Needed: the front half of a toy robot's right arm, a hollow sleeve from shoulder to wrist, split by an upright plane. The datum is the shoulder ball's centre.

- Shoulder ball: 11.5 mm radius; the arm swings round it without touching.
- Link that carries the arm: 3 mm thick, centred on the split. It has two Ø4 holes, at 17.1 mm out and 5.6 down, and at 18.5 out and 16 down.
- Back half: bears on the link's rear face; 2.3 mm tapping screws come through it and the link's holes.
- Hand: hangs by a tab centred 22 mm out. Its neck is 9 mm front to back and 3.5 thick; its head is 12.2 mm front to back, with the underside 23.3 mm down. The hand's top is 25.05 mm down.
- The body's side comes to 1 mm inboard of the datum.
- A child may twist the arm with 0.34 N·m.
- It is seen from the front. 100,000 a year.

The screws arrive from behind, so this half takes their threads and its face stays clean. Two cored bosses end on the link's front face. From each a Ø3.9 spigot runs 2.9 mm into the link's hole, just short of its 3 mm thickness, so the screws clamp the link and not the spigots. The holes are 10.5 mm apart, and 0.34 N·m puts about 32 N on each.

The shell is white ABS, 1.7 mm thick, with a hollow of 12 mm radius that clears the ball by 0.5 mm. The wrist ends in a 1.5 mm wall from 23.5 to 25 mm down, which fits between the tab's head and the hand. Half of the neck's slot is cut in it, open to the split, so the hand is laid in before the arm is closed.

A stripe raised 0.5 mm and a groove round the cuff decorate the outside. Injection moulding forms it all in a straight pull to the front.

The part in CadQuery (millimetres):

```python
"""Right arm front."""

import math
from itertools import accumulate
import cadquery as cq

ARM_ROWS = ((-27, 12.5, 26.5, -7.5, 7.5, 2.4), (-24, 10.5, 28.5, -9.3, 9.3, 2.4), (-18, 6, 30.3, -11.2, 11.2, 2.4), (-12, 2.5, 30, -11.6, 11.6, 2.4),
            (-6, 1, 27.5, -11, 11, 2.3), (0, 2, 22.5, -9.5, 9.5, 2.2), (4.5, 4, 16, -6.3, 6.3, 2.1), (6.7, 8, 10, -1, 1, 2))
WALL = 1.8
THIN = 1.5
DRAFT = 0.7
SLIGHT = 0.55
PILOT_D = 1.84
BOSS_D = 4.8
SPIGOT_D = 3.9
BALL_R = 11.5
ARM_END = -25
ARM_LINK_T = 3
ARM_SCREWS = ((17.1, -5.6), (18.5, -16))
STRIPE = ((11.3, -18), (19, -14.8), (25, -9.3), (27.8, -15), (25, -17.6), (12.5, -19.7))
WRIST_X = 22
WRIST_T = 3.5
WRIST_W = 9
AHEAD = cq.Vector(0, -1, 0)


def eased(rows, count):
    """Rows at even steps on a smooth curve through the given ones."""
    steps = [math.hypot(b[0] - a[0], max(abs(v - u) for u, v in zip(a[1:5], b[1:5]))) for a, b in zip(rows, rows[1:])]
    rates = [[(v - u) / h for u, v in zip(a, b)] for a, b, h in zip(rows, rows[1:], steps)]
    inner = [[(p * k + q * h) / (h + k) for p, q in zip(a, b)] for a, b, h, k in zip(rates, rates[1:], steps, steps[1:])]
    slopes, starts, out = [rates[0], *inner, rates[-1]], [0, *accumulate(steps)], []
    for i in range(count):
        s = starts[-1] * i / (count - 1)
        k = max(j for j in range(len(steps)) if starts[j] <= s)
        t, h = (s - starts[k]) / steps[k], steps[k]
        out.append([(1 + 2 * t) * (1 - t) ** 2 * a + t * (1 - t) ** 2 * h * p + t * t * (3 - 2 * t) * b + t * t * (t - 1) * h * q
                    for a, b, p, q in zip(rows[k], rows[k + 1], slopes[k], slopes[k + 1])])
    return out


def arm_skin(grow=0.0, count=16, around=20):
    """A smooth body lofted through the arm's rows, grown by an even amount."""
    rings = []
    for z, x0, x1, y0, y1, n in eased(ARM_ROWS, count):
        ring = []
        for k in range(around):
            turn = math.tau * (k + 4) / around
            c, s = math.cos(turn), math.sin(turn)
            r = (abs(c) ** n + abs(s) ** n) ** (-1 / n)
            ring.append(cq.Vector((x0 + x1) / 2 + r * c * (x1 - x0) / 2, r * s * (y1 if s > 0 else -y0), z))
        rings.append(ring)
    wires = []
    for i, ring in enumerate(rings):
        below, above = rings[max(i - 1, 0)], rings[min(i + 1, count - 1)]
        points = [p + (ring[(k + 1) % around] - ring[k - 1]).cross(above[k] - below[k]).normalized() * grow for k, p in enumerate(ring)]
        if i in (0, count - 1):
            level = sum(q.z for q in points) / around
            points = [cq.Vector(p.x, p.y, level) for p in points]
        edge = cq.Edge.makeSpline(points, periodic=True, parameters=list(range(around + 1)))
        wires.append(cq.Wire.assembleEdges([edge]))
    return cq.Workplane(obj=cq.Solid.makeLoft(wires))


def rod(a, b, d, taper):
    """A round from a to b, d across at a and opening toward b by taper degrees."""
    run = b - a
    end_r = d / 2 + run.Length * math.tan(math.radians(taper))
    return cq.Workplane(obj=cq.Solid.makeCone(d / 2, end_r, run.Length, a, run))


def front_block(bottom, start):
    """A drafted block from start to 20 in front of the parting, standing on bottom."""
    return (
        cq.Workplane("XZ", origin=(15, -start, (bottom + 20) / 2))
        .rect(70, 20 - bottom)
        .extrude(20 - start, taper=DRAFT)
    )


def pilot(at, way, depth):
    """The cored hole in which a screw cuts its thread."""
    return rod(at - way * 2, at + way * depth, PILOT_D + 0.02, -SLIGHT)


def boss(at, way, reach=30):
    """A cored boss whose face is at; it runs along way into the wall."""
    return rod(at, at + way * reach, BOSS_D, DRAFT).cut(pilot(at, way, reach + 1))


def spigot(at, way, high):
    """A cored spigot on a boss enters the link's hole and locates this half on the link."""
    core = rod(at + way * 0.1, at - way * 9, PILOT_D - 0.01, SLIGHT)
    return rod(at, at - way * high, SPIGOT_D, -1).cut(core)


screws = [cq.Vector(x, -ARM_LINK_T / 2, z) for x, z in ARM_SCREWS]

room = arm_skin(-WALL + 0.1).intersect(front_block(ARM_END + THIN, -1))
for at in screws:
    room = room.cut(boss(at, AHEAD))

stripe = (
    cq.Workplane("XZ", origin=(0, -2, 0))
    .placeSketch(cq.Sketch().polygon([*STRIPE, STRIPE[0]]).vertices().fillet(0.7))
    .extrude(18)
)

# the cuff's groove
groove_w = 0.5 * 40 / math.hypot(40, 1.6)
groove_end_w = groove_w + 21 * math.tan(math.radians(1))
groove = (
    cq.Workplane(cq.Plane(origin=(0, 1, -22.1), xDir=(0, -1, 0), normal=(40, 0, 1.6)))
    .polyline([(0, -groove_w), (21, -groove_end_w), (21, groove_end_w), (0, groove_w)])
    .close()
    .extrude(40)
    .cut(arm_skin(-0.4))
)

# arm openings
socket = cq.Workplane(cq.Plane(origin=(0, 0, 0), xDir=(-1, 0, 0), normal=(0, 1, 0))).sphere(BALL_R + 0.5)
slot_depth = WRIST_W / 2 + 0.1 + 1
slot_grow = 2 * slot_depth * math.tan(math.radians(SLIGHT))
wrist_slot = (
    cq.Workplane("XZ", origin=(WRIST_X, 1, ARM_END + 1))
    .rect(WRIST_T + 0.06 + slot_grow, 4 + slot_grow)
    .extrude(slot_depth, taper=SLIGHT)
)

arm = (
    arm_skin()
    .intersect(front_block(ARM_END, 0))
    .union(arm_skin(0.5).intersect(stripe))
    .cut(groove)
    .cut(room)
    .cut(socket)
    .cut(wrist_slot)
)
for at in screws:
    arm = arm.union(spigot(at, AHEAD, ARM_LINK_T - 0.1))

result = arm.mirror("YZ")
```
